One end wall of our transformer tank needs a horizontal stiffener that also lets a bundle of cable conduits through. We need 40 a year.

Work from the wall's outer face and its vertical centreline. The wall is 8 mm thick and spans 864 mm between the side walls, whose outer faces are 440 mm from the centreline. Belts on the side walls, 60 mm deep and 12 mm thick, arrive at the same height and stop level with the end wall's face.

Five upright conduits, 18 mm across and 19 mm apart, pass in a row parallel to the wall. The row is centred 180 mm from the centreline and 30 mm from the wall. The plastic conduits must not chafe.

The tank is filled under full vacuum. The wall then loads the stiffener with 0.1 MPa × 570 mm = 57 N/mm. It stands outdoors at hand height.

The rib is 1,000 mm long. It reaches 60 mm past each side wall and covers the ends of the side belts. With its ends held, full vacuum bends it with 57 × 864² / 24 = 1.8 kN·m at mid-span. How well the corners hold it is to be tested.

The section follows the side belts, 60 by 12 mm. The conduits go through a closed slot of 114 by 26 mm, which clears the bundle by 10 mm at its ends and 4 mm at its sides. A notch open to the front would cut the outer edge, where bending is greatest. The slot leaves 17 mm of steel on both sides, and S355 helps to make up for what it removes.

The rib is cut from plate. The outer corners are cut back by 10 mm, and all open edges, the slot's too, are broken by 0.5 mm for hands and conduits. Paint follows welding.

The part in FreeCAD (millimetres):

```python
"""Slotted belt rib."""

import FreeCAD as App
import Part
from FreeCAD import Vector

EDGE_BREAK = 0.5
TANK_W = 880
SIDE_Y = TANK_W / 2
RIB_W = 60
RIB_T = 12
GLANDS = ((-25, 36), (-48, 84), (-70, 36), (-92, 84), (-115, 36))
CONDUIT_Y = 180
CONDUIT_PITCH = 19


def plate(points, thickness):
    corners = [Vector(x, y, 0) for x, y in points]
    outline = Part.makePolygon(corners + corners[:1])
    return Part.Face(outline).extrude(Vector(0, 0, thickness))


def slot(x, y, length, width, thickness):
    """A slot along Y, centred on (x, y), of the given overall length."""
    r = width / 2
    low, high = y - length / 2 + r, y + length / 2 - r
    edges = [
        Part.LineSegment(Vector(x + r, low, 0), Vector(x + r, high, 0)).toShape(),
        Part.Arc(Vector(x + r, high, 0), Vector(x, high + r, 0), Vector(x - r, high, 0)).toShape(),
        Part.LineSegment(Vector(x - r, high, 0), Vector(x - r, low, 0)).toShape(),
        Part.Arc(Vector(x - r, low, 0), Vector(x, low - r, 0), Vector(x + r, low, 0)).toShape(),
    ]
    return Part.Face(Part.Wire(edges)).extrude(Vector(0, 0, thickness))


reach, snipe = SIDE_Y + RIB_W, 10
rib = plate([(0, -reach), (RIB_W - snipe, -reach), (RIB_W, snipe - reach), (RIB_W, reach - snipe), (RIB_W - snipe, reach), (0, reach)], RIB_T)

# way for the conduits
rib = rib.cut(slot(RIB_W / 2, CONDUIT_Y, (len(GLANDS) + 1) * CONDUIT_PITCH, 26, RIB_T))

# break the edges of the outline and the slot on both faces
rib = rib.makeChamfer(EDGE_BREAK, [e for e in rib.Edges if e.BoundBox.ZLength < 0.001])

result = rib
Part.show(result)
```
